- The hand grip of a bolt cutter, used with gloves in wet and mud; bright, to be found in grass.
- It slides onto a flat-sided steel tube, 15.88 × 11.11 mm with 4.5 mm corners, wide way towards the other handle. Datum: the tube's rear end.
- A 5 mm cross hole runs through the tube's wide faces, 12 mm ahead of the datum. Two dents in the same faces, 118 mm ahead, must be hidden.
- It may reach 8 mm behind the datum, and 12 mm from the tube's axis on the finger side.
- A soft pad, 1.2 mm thick, is moulded on afterwards over the palm side and must end at a step all round.
- It must stay on by itself under hard pulling and twisting.
- 100,000 a year.

A firm 95 Shore A TPU, moulded in orange, holds its shape under a hard squeeze and still stretches over the tube.

The sleeve is 128 mm long: 124 mm over the tube, which hides the dents, and a closed end 4 mm thick. Its bore is 0.3 mm under the tube's size, with a chamfer at the mouth. Near the back, two round barbs snap 0.8 mm deep into the cross hole, so it needs no glue, and the flat sides stop it twisting.

The section is a D. The palm side is a half round of 10.7 mm radius. The finger side is flatter, with scallops 1.5 mm deep at a pitch of 19.5 mm, and reaches 11 mm from the axis at most.

The recess for the pad is 1.2 mm deep and waisted, with a step all round where the second material can seal; 1.7 mm of body remains under it at the palm. A long core forms the bore.

The part in FreeCAD (millimetres):

```python
"""Grip. Origin on the tube's axis at the grip's mouth, palm side +y; the datum, the tube's rear end, is at x = -124."""

import FreeCAD as App
import Part
from FreeCAD import Vector
from math import acos, atan2, cos, hypot, sin

SHOULDER_X = -38
TUBE_W, TUBE_H, TUBE_R = 15.875, 11.112, 4.5
TUBE_L = 174
CATCH_X, CATCH_D, BARB = 12 - TUBE_L, 5, 0.8  # a cross hole near the tube's end takes two barbs of the grip
GRIP_X, GRIP_L, GRIP_R, GRIP_INNER = -88, 128, 10.7, 10
GRIP_CORNER, GRIP_ROUND = 3, 1.5
GRIP_SQUEEZE, GRIP_LEAD = 0.3, 0.8  # of the bore on the tube, and the chamfer at its mouth
FINGERS, FINGER_X, FINGER_PITCH = 4, 48, 19.5
CREST_Y, CREST_R, TROUGH_Y, TROUGH_R = 11, 10, 9.5, 18
PAD_FROM, PAD_TO, PAD_LOBE, PAD_STEP = 8.5, 123, 24, 6
PAD_T = 1.2  # a cushion of 60 Shore A rubber on the firm 95 Shore A body
PAD_EDGE, PAD_WAIST = -2, 4.5  # how far the pad reaches round, from the tube's axis


def tangents(arcs):
    """The straights (start, end) that lead from each arc to the next."""
    for (x0, y0, r0), (x1, y1, r1) in zip(arcs, arcs[1:]):
        out = atan2(y1 - y0, x1 - x0) - acos((r0 - r1) / hypot(x1 - x0, y1 - y0))
        yield (x0 + r0 * cos(out), y0 + r0 * sin(out)), (x1 + r1 * cos(out), y1 + r1 * sin(out))


def outline(arcs):
    """A wire that runs anticlockwise round the arcs, from tangent to tangent."""
    edges = []
    last = None
    for (start, end), (x, y, radius) in zip(tangents(arcs + arcs[:1]), arcs):
        start, end = Vector(*start, -GRIP_R), Vector(*end, -GRIP_R)
        if radius:
            centre = Vector(x, y, -GRIP_R)
            middle = centre + ((last + start) * 0.5 - centre).normalize() * abs(radius)
            edges.append(Part.Arc(last, middle, start).toShape())
        edges.append(Part.LineSegment(start, end).toShape())
        last = end
    return Part.Wire(edges)


def tube_section(x, inset=0):
    """The flat-sided section of the tube; inset, that of the grip's bore."""
    y, z = TUBE_W / 2 - TUBE_R, TUBE_H / 2 - TUBE_R
    corners = [Vector(x, -y, -z), Vector(x, y, -z), Vector(x, y, z), Vector(x, -y, z)]
    return Part.makePolygon(corners + corners[:1]).makeOffset2D(TUBE_R - inset)


def grip_sleeve():
    """The whole outside of a grip: a D section, with finger scallops on its flat side."""
    plan = [(0, -GRIP_INNER, 0), (0, 0, 0), (-GRIP_L, 0, 0), (-GRIP_L, -CREST_Y, 0)]
    for x in (-FINGER_X - k * FINGER_PITCH for k in reversed(range(FINGERS))):
        plan += [(x - FINGER_PITCH / 2, -TROUGH_Y - TROUGH_R, -TROUGH_R), (x, CREST_R - CREST_Y, CREST_R)]
    plan.append((FINGER_PITCH / 2 - FINGER_X, -GRIP_INNER - TROUGH_R, -TROUGH_R))
    fingers = Part.Face(outline(plan)).extrude(Vector(0, 0, 2 * GRIP_R))
    corners = [
        e for e in fingers.Edges
        if e.CenterOfMass.y < -GRIP_R * 0.75 and abs(e.CenterOfMass.z) > GRIP_R / 2
    ]
    fingers = fingers.makeFillet(GRIP_CORNER, corners)

    low, high = Vector(0, 0, -GRIP_R), Vector(0, 0, GRIP_R)
    half_round = Part.Wire([
        Part.Arc(low, Vector(0, GRIP_R, 0), high).toShape(),
        Part.LineSegment(high, low).toShape(),
    ])
    back = Part.Face(half_round).extrude(Vector(-GRIP_L, 0, 0))

    sleeve = fingers.fuse(back).removeSplitter()
    ends = [e for e in sleeve.Edges if not 0.001 - GRIP_L < e.CenterOfMass.x < -0.001]
    return sleeve.makeFillet(GRIP_ROUND, ends)


def pad_room():
    """The waisted recess that the second shot fills."""
    front, back = -PAD_FROM - PAD_LOBE, PAD_LOBE - PAD_TO
    plan = [(-PAD_TO, 2 * GRIP_R), (-PAD_TO, PAD_EDGE), (back, PAD_EDGE), (back + PAD_STEP, PAD_WAIST), (front - PAD_STEP, PAD_WAIST),
            (front, PAD_EDGE), (-PAD_FROM, PAD_EDGE), (-PAD_FROM, 2 * GRIP_R)]
    points = [Vector(x, y, -2 * GRIP_R) for x, y in plan]
    room = Part.Face(Part.makePolygon(points + points[:1])).extrude(Vector(0, 0, 4 * GRIP_R))
    room = room.makeFillet(PAD_STEP, [e for e in room.Edges if abs(e.CenterOfMass.z) < GRIP_R])

    core_r = GRIP_R - PAD_T
    low, high = Vector(0, 0, -core_r), Vector(0, 0, core_r)
    sides = Part.makePolygon([high, Vector(0, -GRIP_R, core_r), Vector(0, -GRIP_R, -core_r), low])
    section = Part.Wire([Part.Arc(low, Vector(0, core_r, 0), high).toShape()] + sides.Edges)
    core = Part.Face(section).extrude(Vector(-GRIP_L, 0, 0))
    return room.cut(core)


def grip_bore():
    """The room for the tube, a little under its size, with a lead-in at the mouth and two round barbs."""
    under, depth = GRIP_SQUEEZE / 2, TUBE_L + GRIP_X - SHOULDER_X
    sections = [
        tube_section(x, inset)
        for x, inset in ((0, under - GRIP_LEAD), (-GRIP_LEAD, under), (-depth, under))
    ]
    bore = Part.makeLoft(sections, True, True)
    barbs = [
        Part.makeSphere(CATCH_D / 2, Vector(SHOULDER_X + CATCH_X - GRIP_X, 0, side * ((TUBE_H + CATCH_D) / 2 - BARB)))
        for side in (1, -1)
    ]
    return bore.cut(barbs)


result = grip_sleeve().cut(pad_room()).cut(grip_bore())
Part.show(result)
```
